A reception robot stands on four swivel castors, in a front and a rear pair. This part joins one pair to the steel base plate. 200 are needed a year.

Datum: centre of the part's seat on the base plate; x across, y rearward, z up.
- Base plate: M6 clearance holes at x ±79, y ±18. Round openings of 128 mm about each castor leave no plate beyond x = ±104 on the line y = 0.
- Castors: top plates 60 × 60 at z = 70, centred at x = ±168, with M6 clearance holes 48 (x) by 38 (y) apart. Each swings a 63 mm radius below its plate.
- A battery drawer 144 mm wide slides through along y, its floor at z = 6. At the rear pair, two M5 screws hold it at x ±25, y +21.
- Load: up to 325 N on one castor when the robot is knocked onto a corner, acting up to 24 mm off the swivel axis.
- Indoors, on wet-mopped floors.

The castor plates sit 70 mm above the base plate, and the drawer must pass between them, so the shape is a hat turned over: a low foot, two upright legs and two wings. One strip of S235, 60 wide and 6 thick, gives this with four bends and no welds.

The legs' outer faces stand at x = 102. That keeps them on the plate, which ends at 104, and 3 mm clear of the swinging castor.

The worst wheel contact is at x = 192, 113 mm from the foot's screws: 325 × 113 = 37 N m. Two threads leave 48 mm of width there, and over 48 × 6² / 6 = 288 mm³ that is 128 MPa, against 235. Farther in, the window and a drawer screw's thread leave only 31 mm, or 186 mm³. Even if the whole moment reached that far, it would make 197 MPa, still under 235.

At 6 mm the strip also takes full M6 threads, so the base plate's and the castors' screws enter from below without nuts, and the foot's top meets the drawer's floor. A window in the foot and one in each wing save weight. Powder coat, with the threads masked, deals with wet floors.

The part in CadQuery (millimetres):

```python
"""Castor bridge. Its foot stands on the base plate and carries the battery drawer; a castor hangs under each wing."""

import cadquery as cq


def four(x, y, at=(0, 0)):
    return [(at[0] + i * x, at[1] + j * y) for j in (-1, 1) for i in (-1, 1)]


def aft(points):
    """The rear ones move back with the tail of the base."""
    return [(x, y + TAIL * (y > 0)) for x, y in points]


TAIL = 80  # the base runs on rearward by this much, so that the rear castors stand against a visitor who leans on the screen
BASE_Z = 26
BASE_T = 4
BASE_TOP = BASE_Z + BASE_T
CASTOR_H = 100
CASTOR_PLATE = 60
CASTOR_HOLES = (24, 19)
CASTOR_X = 168
CASTOR_Y = 195
BRIDGES_AT = aft([(0, -CASTOR_Y), (0, CASTOR_Y)])
BRIDGE_T, BRIDGE_LEG_X, BRIDGE_X, BRIDGE_W, BRIDGE_HOLES = 6, 99, CASTOR_X + 33, CASTOR_PLATE, (79, 18)
BRIDGE_WINDOW, WING_WINDOW, REAR_BRIDGE_Y = (120, 24, 10), 30, BRIDGES_AT[1][1]
DRAWER_HOLES = [(-25, REAR_BRIDGE_Y + 21), (25, REAR_BRIDGE_Y + 21)]

wing = CASTOR_H - BASE_TOP  # underside of the wings
top = wing + BRIDGE_T
inner, outer = BRIDGE_LEG_X - BRIDGE_T / 2, BRIDGE_LEG_X + BRIDGE_T / 2  # faces of the legs

bridge = (
    cq.Workplane("XZ")
    .polyline([
        (-BRIDGE_X, wing), (-outer, wing), (-outer, 0), (outer, 0), (outer, wing), (BRIDGE_X, wing),
        (BRIDGE_X, top), (inner, top), (inner, BRIDGE_T), (-inner, BRIDGE_T), (-inner, top), (-BRIDGE_X, top),
    ])
    .close()
    .extrude(BRIDGE_W / 2, both=True)
)

# bends: inside radius BRIDGE_T, outside radius one thickness more
bridge = (
    bridge.edges("|Y")
    .filter(lambda e: abs(e.Center().x) < outer + 1 and 1 < e.Center().z < top - 1)
    .fillet(BRIDGE_T)
)
bridge = (
    bridge.edges("|Y")
    .filter(lambda e: abs(e.Center().x) < outer + 1 and not 1 < e.Center().z < top - 1)
    .fillet(2 * BRIDGE_T)
)

length, width, radius = BRIDGE_WINDOW
window = (
    cq.Workplane("XY")
    .rect(length, width)
    .extrude(BRIDGE_T)
    .edges("|Z")
    .fillet(radius)
)
bridge = bridge.cut(window)

# foot
bridge = (
    bridge.copyWorkplane(cq.Workplane("XY", origin=(0, 0, BRIDGE_T)))
    .pushPoints(four(*BRIDGE_HOLES))
    .hole(6, BRIDGE_T)
    .pushPoints([(x, y - REAR_BRIDGE_Y) for x, y in DRAWER_HOLES])
    .hole(5, BRIDGE_T)
)

# wings
bridge = (
    bridge.copyWorkplane(cq.Workplane("XY", origin=(0, 0, top)))
    .pushPoints([p for side in (-1, 1) for p in four(*CASTOR_HOLES, (side * CASTOR_X, 0))])
    .hole(6, BRIDGE_T)
    .pushPoints([(-CASTOR_X, 0), (CASTOR_X, 0)])
    .hole(WING_WINDOW, BRIDGE_T)
)

result = bridge
```
